This is the fixed upper jaw of an eyelash curler: it presses lashes into a soft pad that rises from below.

It mounts on two 2.5 mm posts, 33 mm apart and parallel. Take the post tops as datum and measure down along the posts. Each post has a 1 mm cross hole 2 mm down, drilled through from the finger side to the back, square to the line between the posts.

Seen along the posts, the pad's middle line runs from post to post and bulges 6.4 mm to the finger side. The pad's top face is tilted 19° to a square cut, its middle nearer the post tops. When shut, it would reach 7.2 mm down at the posts if nothing stopped it; the jaw should sink about 0.6 mm into it.

The eyes that guide the pad then stand 8.6 mm down, and must be stopped within another 0.3 mm. The lash line has a radius of 15 to 20 mm.

Load is 63 N upward, spread along the jaw. It touches lashes beside the eye, and is wiped with alcohol. Quantity: 500,000 a year.

A thin edge bends lashes sharply, but it must not cut them. I use 0.6 mm S355 strip and round the lower edge to 0.25 mm on both sides.

The band is bowed to a 17.5 mm radius, within the lid's range and close to the pad's line. It is 6.9 mm high. Its top and bottom edges follow the pad's 19° tilt, so the flat blank is a shallow crescent.

Each end curls 300° round its post as a sleeve. The sleeves reach 8.4 mm down, so the eyes land on them about 0.2 mm after the normal shut position. That is the hard stop behind the pad.

Two dimples per sleeve sink 0.4 mm into the post's cross hole and lock the jaw without a weld, so it can be plated beforehand.

At this volume a progressive die trims, curls, bows and cuts off the plate. The strip carries it by the top edge, which keeps the cut-off mark away from the lashes. Polishing and chrome plating follow.

The model, in CadQuery:

```python
"""Plate. A bowed band with level edges; each end is curled back round its post.

The origin is the pivot of the curler's lever, not the post tops: those lie at y -9.9, z 41.1.
The posts lean 19 degrees toward -y, the finger side, and the z axis of HEAD runs up them.
"""

import cadquery as cq
from math import atan2, cos, degrees, radians, sin, sqrt

WIRE = 2.5
FORK_Y = -2.7
FORK_Z = 20.3
POST_X, POST_LEN, POST_LEAN = 16.5, 22, 19
PLATE_R, PLATE_BOTTOM, PLATE_TOP = 17.5, 33.8, 40.7
PLATE_T, LASH_R = 0.6, 0.25  # the lash edge is rounded on both sides
CURL_R, CURL_ANGLE = WIRE / 2, 300  # inside radius and wrap of each sleeve, as crimped
CURL_LEN = 8.4  # the eyes meet the sleeves before the plate can cut the pad
STAKE_D, STAKE_AT = 1, 2  # two dimples in each sleeve, below its top
STAKE_DEPTH = 0.4  # they sink into a cross hole in the post
PLATE_LAND, PLATE_BRIDGE = 0.6, 2  # straight before each sleeve and where the strip carries it
HEAD = cq.Plane(
    origin=(0, FORK_Y, FORK_Z),
    xDir=(1, 0, 0),
    normal=(0, -sin(radians(POST_LEAN)), cos(radians(POST_LEAN))),
)
BOW_REACH = PLATE_R + PLATE_T / 2 + CURL_R
BOW_X = PLATE_BRIDGE / 2
BOW_Y = sqrt(BOW_REACH**2 + PLATE_LAND**2 - (POST_X - BOW_X) ** 2)
BOW_ANGLE = degrees(atan2(POST_X - BOW_X, BOW_Y) - atan2(PLATE_LAND, BOW_REACH))


def along_posts(outline, bottom, top):
    """An outline in the head's axes, carried along the posts between two heights."""
    slab = (
        cq.Workplane("XY", origin=(0, 0, bottom))
        .rect(4 * POST_LEN, 4 * POST_LEN)
        .extrude(top - bottom)
    )
    return outline.extrude(2 * POST_LEN).intersect(slab)


def curl_angle(r):
    """The wrap of a sleeve whose strip is curled to the inside radius r."""
    return CURL_ANGLE * (CURL_R + PLATE_T / 2) / (r + PLATE_T / 2)


def bow_point(r, angle, land=0):
    """A point on the bow at radius r, angle from its middle, then straight on by land."""
    a = radians(angle)
    return (BOW_X + r * sin(a) + land * cos(a), BOW_Y - r * cos(a) + land * sin(a))


def curl_point(r, angle):
    """A point at radius r round the post."""
    a = radians(angle)
    return (POST_X + r * cos(a), r * sin(a))


curl_r = CURL_R
staked = True

front, back = PLATE_R + PLATE_T / 2, PLATE_R - PLATE_T / 2
outline = (
    cq.Workplane(HEAD)
    .moveTo(0, BOW_Y - front)
    .lineTo(*bow_point(front, 0))
    .threePointArc(bow_point(front, BOW_ANGLE / 2), bow_point(front, BOW_ANGLE))
    .lineTo(*bow_point(front, BOW_ANGLE, PLATE_LAND))
    .lineTo(*bow_point(back, BOW_ANGLE, PLATE_LAND))
    .lineTo(*bow_point(back, BOW_ANGLE))
    .threePointArc(bow_point(back, BOW_ANGLE / 2), bow_point(back, 0))
    .lineTo(0, BOW_Y - back)
    .close()
)
plate = (
    along_posts(outline, PLATE_BOTTOM, PLATE_TOP)
    .faces("<Z")
    .edges()
    .filter(lambda e: e.Length() > 1.1 * PLATE_T)
    .fillet(LASH_R)
)

start = BOW_ANGLE + 90
end = start - curl_angle(curl_r)
middle = (start + end) / 2
curl = (
    cq.Workplane(HEAD)
    .workplane(offset=POST_LEN)
    .moveTo(*curl_point(curl_r, start))
    .threePointArc(curl_point(curl_r, middle), curl_point(curl_r, end))
    .lineTo(*curl_point(curl_r + PLATE_T, end))
    .threePointArc(curl_point(curl_r + PLATE_T, middle), curl_point(curl_r + PLATE_T, start))
    .close()
    .extrude(-CURL_LEN)
)
plate = plate.union(curl)

for way in (1, -1) if staked else ():
    across = cq.Plane(
        origin=HEAD.toWorldCoords((POST_X, 0, POST_LEN - STAKE_AT)),
        xDir=HEAD.xDir,
        normal=HEAD.yDir * way,
    )
    stake = (
        cq.Workplane(across)
        .workplane(offset=CURL_R - STAKE_DEPTH)
        .circle(STAKE_D / 2)
        .extrude(2 * STAKE_DEPTH)
    )
    dimple = cq.Workplane(across).workplane(offset=CURL_R + PLATE_T).sphere(STAKE_DEPTH)
    plate = plate.union(stake).cut(dimple)

result = plate.mirror("YZ", union=True)
```
